- This part turns the straight stroke of an air cylinder into the swing of an arm.
- Datum: the arm's pivot line; y toward the cylinder's axis, which is 36.5 mm away.
- Driver: a round plastic spool on that axis, 24 mm across, with a groove 7.2 mm wide and an 8 mm neck with 1.5 mm root radii. The groove's middle travels from 11 mm above the pivot to 4 mm below it.
- The arm must swing from 20.1° up to 7.2° down.
- A twin part works from the other side of the axis, so neither may cross it.
- Arm: a 6 mm thick bar with a pocket 28.1 mm wide, its floor at y = 17 mm. M4 screws come through the floor at x = ±10.5 mm and reach 5.8 mm beyond it.
- Load: 60 N out and 45 N back along the stroke, at 60 cycles a minute. No lubricant.
- 600 pieces a year.

The swing fixes the lever: 15 mm / (sin 20.1° + sin 7.2°) = 32 mm from the pivot to the nose centre. The noses are 7 mm in diameter, which gives 0.2 mm of play in the groove. Their tips stop 1 mm short of the spool's axis, clear of the twin.

Two prongs stand astride the neck, from 5 to 8 mm off the middle. There they run on the flat of the flanges, outside the root radii. Behind each nose the prong narrows at 24°, more than the greatest tilt, so nothing else touches the spool. At the narrowest place, 3 x 2.44 mm and 6.5 mm from the nose centre, 30 N per prong gives about 66 MPa.

I mill the part from 304 bar. The block is 28 mm wide, 6 mm thick and 5.5 mm deep. It ends at y = 22.5 mm and swings 1.8 mm clear of the spool's rims. Chamfered rear corners lead it into the pocket.

The part in build123d (millimetres):

```python
"""Fork."""

from math import cos, radians, sin
from build123d import *

M4 = 4
ARM_T = 6
ARM_REACH = 22.5
FORK_SCREW_X = 10.5
FORK_HALF = 14
FORK_SEAT_Y = 17
FORK_FACE_Y = ARM_REACH  # flush with the arm, the block swings 1.8 clear of the spool's rims
PRONG_IN, PRONG_OUT, FORK_LEAD_IN = 5, 8, 0.6
LEVER, NOSE_D, PRONG_TAPER, PRONG_ROOT_R = 32, 7, 24, 3  # the taper exceeds the tilt, so only the noses touch the spool


def polar(radius, angle):
    return Vector(radius * cos(radians(angle)), radius * sin(radians(angle)))


def prong_points():
    """Upper flank of a prong as (Y, Z): where its root radius leaves the block, meets the taper, and the taper meets the nose."""
    up = polar(1, 90 + PRONG_TAPER)
    nose = Vector(LEVER, 0) + up * (NOSE_D / 2)
    centre_y = FORK_FACE_Y + PRONG_ROOT_R
    waist = nose - polar((nose.X - centre_y + PRONG_ROOT_R * up.X) / cos(radians(PRONG_TAPER)), PRONG_TAPER)
    return Vector(FORK_FACE_Y, waist.Y + PRONG_ROOT_R * up.Y), waist, nose


root, waist, nose = prong_points()
with BuildPart() as fork:
    with BuildSketch(Plane.YZ.offset(PRONG_IN)):
        with BuildLine():
            Line((FORK_FACE_Y, 0), root)
            RadiusArc(root, waist, -PRONG_ROOT_R)
            Line(waist, nose)
            RadiusArc(nose, (LEVER + NOSE_D / 2, 0), NOSE_D / 2)
            mirror(about=Plane.XZ)
        make_face()
        with Locations((FORK_FACE_Y, ARM_T / 2), (FORK_FACE_Y, -ARM_T)):  # the root radii run out flush with the block
            Rectangle(PRONG_ROOT_R, ARM_T / 2, align=Align.MIN, mode=Mode.SUBTRACT)
    extrude(amount=PRONG_OUT - PRONG_IN)
    mirror(about=Plane.YZ)
    with Locations((0, FORK_SEAT_Y)):
        Box(2 * FORK_HALF, FORK_FACE_Y - FORK_SEAT_Y, ARM_T, align=(Align.CENTER, Align.MIN, Align.CENTER))
    chamfer(fork.edges().filter_by(Axis.Z).group_by(Axis.Y)[0], FORK_LEAD_IN)
    with Locations(*[Plane((x, FORK_SEAT_Y, 0), z_dir=(0, -1, 0)) for x in (-FORK_SCREW_X, FORK_SCREW_X)]):
        Hole(M4 / 2)

result = fork.part
```
